In a dispensing valve for polyol or isocyanate at up to 35 bar, this part opens the outlet and, when shut, lets the liquid circulate back to its tank. All heights are from the outlet's edge, a hole 2.5 mm across at the bottom of a 5 mm bore. Feed enters from the side at 11 mm and return leaves at 21 mm, both by 4.5 mm holes. Rod seals for a 5 mm rod lie between 28 and 35 mm, and a 5 mm guide ends at 45 mm. A piston with an M3 thread, 6 mm deep, meets the part at 53 mm, lifts it by 3 mm and presses it shut with 78 N. During a shot almost nothing may escape to the return. The part goes in from above through the guide. Eighty are needed a year.

One rod must work two ports, so it has a cone for the outlet and a land for the return, with a 3.5 mm waist between them that lets the liquid pass.

The 60 degree cone shuts on the outlet's edge. The land lies 10.6 to 12.4 mm up. Shut, it stands in front of the feed hole, which is wider, so liquid flows round it to the return. Lifted by 3 mm, its lower edge is at 13.6 mm, above the feed hole's top at 13.25 mm, and the return is closed.

Leakage past the land grows with the cube of the gap. It is therefore ground to 4.99 mm to suit its own valve body, with 0.01 mm of play. The stem is 4.96 mm and slides in guide and seals. Ramps lead land and stem into the seals without cutting them. The land's upper edge is square, which keeps the way to the return open, but it can cut the seals when the part is drawn out; new ones are fitted then.

The part is turned from 420 stainless, which hardens against wear. Cone, land and stem are ground in one set-up so that they share an axis. An M3 thread with a relief lets the shoulder seat on the piston.

The part in build123d (millimetres):

```python
"""Needle."""

import math
from functools import cache
from build123d import *

SEAT_Z = 8
PISTON_Z = 61
NEEDLE_D = 5
NEEDLE_WAIST = 3.5
NEEDLE_LAND = (18.6, 20.4)
NEEDLE_STEM_Z = 30
NEEDLE_RELIEF = (2.2, (PISTON_Z, PISTON_Z + 1.2))
SEAL_TAPER = math.tan(math.radians(30))  # the slope of the ramps that lead into the O-rings
NEEDLE_R = NEEDLE_D / 2 - 0.02
LAND_PLAY = 0.01  # the land seals metal on metal, and is ground to suit the bore of its own valve body
LAND_R = (NEEDLE_D - LAND_PLAY) / 2
WAIST_R = NEEDLE_WAIST / 2
NEEDLE_RAMP = (NEEDLE_R - WAIST_R) / SEAL_TAPER
NEEDLE_PROFILE = [(0, SEAT_Z - 0.87), (0.75, SEAT_Z - 0.87), (WAIST_R, SEAT_Z + 0.87), (WAIST_R, NEEDLE_LAND[0] - NEEDLE_RAMP), (LAND_R, NEEDLE_LAND[0]), (LAND_R, NEEDLE_LAND[1]),
                  (WAIST_R, NEEDLE_LAND[1]), (WAIST_R, NEEDLE_STEM_Z - NEEDLE_RAMP), (NEEDLE_R, NEEDLE_STEM_Z), (NEEDLE_R, PISTON_Z), (1.5, PISTON_Z), (1.5, PISTON_Z + 4.7),
                  (1.2, PISTON_Z + 5), (0, PISTON_Z + 5)]


@cache
def make_needle():
    """Shut, it lets the feed pass its land to the return; lifted, it opens the seat and its land blocks the return. Its origin lies 8 mm below the outlet's edge."""
    neck, (low, high) = NEEDLE_RELIEF
    with BuildPart() as part:
        with BuildSketch(Plane.XZ):
            Polygon(*NEEDLE_PROFILE, align=None)
            with Locations((neck / 2, low)):
                Rectangle(NEEDLE_R, high - low, align=Align.MIN, mode=Mode.SUBTRACT)
        revolve(axis=Axis.Z)
    return part.part


result = make_needle()
```
